One coil sits on each of twelve stator teeth in a servo motor; 240,000 coils a year.
- Four coils in series form a phase and must give 32 mV per rpm. One turn on this tooth gives 0.267 mV per rpm.
- Current: 8.3 A steady, 24.9 A peak.
- The insulated tooth is 10.5 mm wide and 56 mm long. At each end an insulator carries the wire over a bridge 4.7 mm high with edges of radius 2.
- Measured from the motor's axis along the tooth, the wire has room from 38.55 to 53.05 mm. The neighbouring tooth stands at 30°.
- A needle lays the wire through the slot. It needs a lane 3.2 mm wide down the slot's middle, to the last turn.
- A circuit board, 1.6 mm thick, lies 11 mm behind the stack. Both ends of the wire pass through it to be soldered.

The voltage fixes the turns: 32 / (4 × 0.267) = 30.

Copper wire of 1.2 mm, 1.27 over its enamel, carries 8.3 / 1.13 = 7.3 A/mm². Laid at a pitch of 1.3 mm, eleven wires side by side take 14.3 of the 14.5 mm along the tooth.

The slot is a wedge, narrow toward the rotor, so each layer is shorter than the one below: 10.5, 9, 6 and 4.5 turns. The upper layers keep to the wide outer end. The needle's lane is tightest at the fourth layer's first wire, on the far side of the tooth. Halfway between the places before and after it, at 44.6 mm from the axis, that wire would leave 1.46 mm to the slot's middle where half the lane needs 1.6. So it steps out by one and a half places over the front end, to 45.25 mm, which leaves 1.62 and keeps the lane free to the last turn.

The wire runs straight through the slots and, but for that step, moves on by half a place over each end of the tooth. With four layers over the bridge the coil stands 9.9 mm out of the stack, under the board at 11. Both ends leave at the rear and pass the board by 1.2 mm for their solder.

The part in CadQuery (millimetres):

```python
"""Coil."""

import cadquery as cq

SHEET, SHEETS = 0.5, 112
STACK_L = SHEET * SHEETS
TOOTH_W = 10
TOOTH_TIP = 38.3
LINER_T = 0.25
BRIDGE_H = 4.7
BRIDGE_R = 2
CHEEK_H = 11
WIRE_D = 1.27
WIRE_STEP = 1.3
LAYERS = (range(10, -1, -1), range(1, 10), range(8, 2, -1), range(5, 10))  # places along the tooth, in winding order; first and last are half turns
BOARD_T = 1.6
FORMER_W = TOOTH_W + 2 * LINER_T
FIRST_PLACE = TOOTH_TIP + 1.1


def coil_path():
    """The wire's corners and bend radii; z = 0 is the stack's rear face, and both ends pass the connection board.

    It runs straight through the slots, and moves on by half a place over each end of the tooth, but for one wider step into the fourth layer.
    """
    stations = [(FIRST_PLACE + WIRE_STEP * place, WIRE_STEP * layer + WIRE_D / 2) for layer, places in enumerate(LAYERS) for place in places]
    lead = -CHEEK_H - BOARD_T - 1.2
    path = [(cq.Vector(stations[0][0], FORMER_W / 2 + stations[0][1], lead), 0)]
    for (x, below), (next_x, out) in zip(stations, stations[1:]):
        y, front, rear, radius, between = FORMER_W / 2 + out, STACK_L + BRIDGE_H + out, -BRIDGE_H - out, BRIDGE_R + out, max((x + next_x) / 2, next_x - WIRE_STEP / 2)  # the fourth layer's first wire steps further out, clear of the needle's lane
        path += [(cq.Vector(x, FORMER_W / 2 + below, front), BRIDGE_R + below)]
        path += [(cq.Vector(*corner), radius) for corner in ((between, -y, front), (between, -y, rear), (next_x, y, rear))]
    return path[:-2] + [(cq.Vector(path[-2][0].x, path[-2][0].y, lead), 0)]


path = coil_path()
wire = []
at = path[0][0]
for (before, _), (corner, radius), (after, _) in zip(path, path[1:], path[2:]):
    into, out = (cq.Vector(0, leg.y, leg.z).normalized() for leg in (corner - before, after - corner))
    centre, step = cq.Vector(at.x, corner.y, corner.z) + (out - into) * radius, cq.Vector((after.x - before.x) / 2, 0, 0)
    bend = centre - out * radius
    wire.append(cq.Edge.makeLine(at, bend))
    at = centre + into * radius + step
    wire.append(cq.Edge.makeThreePointArc(bend, centre + (into - out).normalized() * radius + step * 0.5, at))
wire.append(cq.Edge.makeLine(at, path[-1][0]))

result = (
    cq.Workplane("XY", origin=path[0][0].toTuple())
    .circle(WIRE_D / 2)
    .sweep(cq.Wire.assembleEdges(wire), transition="transformed")
)
```
